Background: a 50 mm loudspeaker sits behind the face of a desk robot, 5 mm behind the part wanted here, which lets speech out and keeps fingers off the cone.

Requirements, in mm about the loudspeaker's axis:
- It lies on a collar 49.4 across, whose opening is 45.
- A ring traps it from the front. The ring's pocket is 50 across and leaves 0.55 of height above the collar; 46.6 stays in view.
- The pocket has one notch at the top, 4.3 wide, reaching 26.3 from the axis. The hole pattern must stay upright.
- A 20 N fingertip, spread over about 10, must neither dent it nor push it onto the cone.
- At least a quarter of the visible area is open.
- The colour is light grey.
- Indoors, 10,000 a year.

The pocket's height allows 0.5 mm of sheet and a 20 µm coat of paint on each face, so strength has to come from the material. A plain 0.5 mm disc held at 45 mm sees about 115 MPa under the fingertip. The webs between the holes are 0.8 mm of every 1.8 mm, which raises that to about 260 MPa. Soft steel sheet could yield there and keep a dent; hard 301 stainless strip stays well inside its strength.

Holes of 1 mm at a staggered 1.8 mm pitch open 0.785 / 2.81 = 28% of the area. They are punched, and the outline is blanked in the same family of tools.

The disc is 49.6 mm across, 0.2 mm clear of the pocket all round. A key 4 mm wide stands out 1.4 mm at the top and keeps the columns of holes upright.

CAD program (CadQuery, mm):

```python
"""Grille."""

from math import cos, hypot, radians
import cadquery as cq

GRILLE_VIEW_D = 46.6
GRILLE_D = 49.6
GRILLE_T = 0.5
GRILLE_HOLE, GRILLE_PITCH, GRILLE_KEY = 1, 1.8, (4, 1.4)


def staggered(pitch, radius):
    """Upright columns of holes, every other one shifted by half a pitch."""
    n, step = int(radius / pitch * 1.2) + 1, pitch * cos(radians(30))
    spots = [(i * step, (j + i % 2 / 2) * pitch) for i in range(-n, n + 1) for j in range(-n, n + 1)]
    return [p for p in spots if hypot(*p) <= radius]


GRILLE_HOLES = staggered(GRILLE_PITCH, GRILLE_VIEW_D / 2 - 0.2)


def make_grille():
    key = (
        cq.Workplane("XY")
        .center(0, GRILLE_D / 2)
        .rect(GRILLE_KEY[0], 2 * GRILLE_KEY[1])
        .extrude(GRILLE_T)
        .edges("|Z")
        .fillet(0.5)
    )
    return (
        cq.Workplane("XY")
        .circle(GRILLE_D / 2)
        .pushPoints(GRILLE_HOLES)
        .circle(GRILLE_HOLE / 2)
        .extrude(GRILLE_T)
        .union(key)
    )


result = make_grille()
```
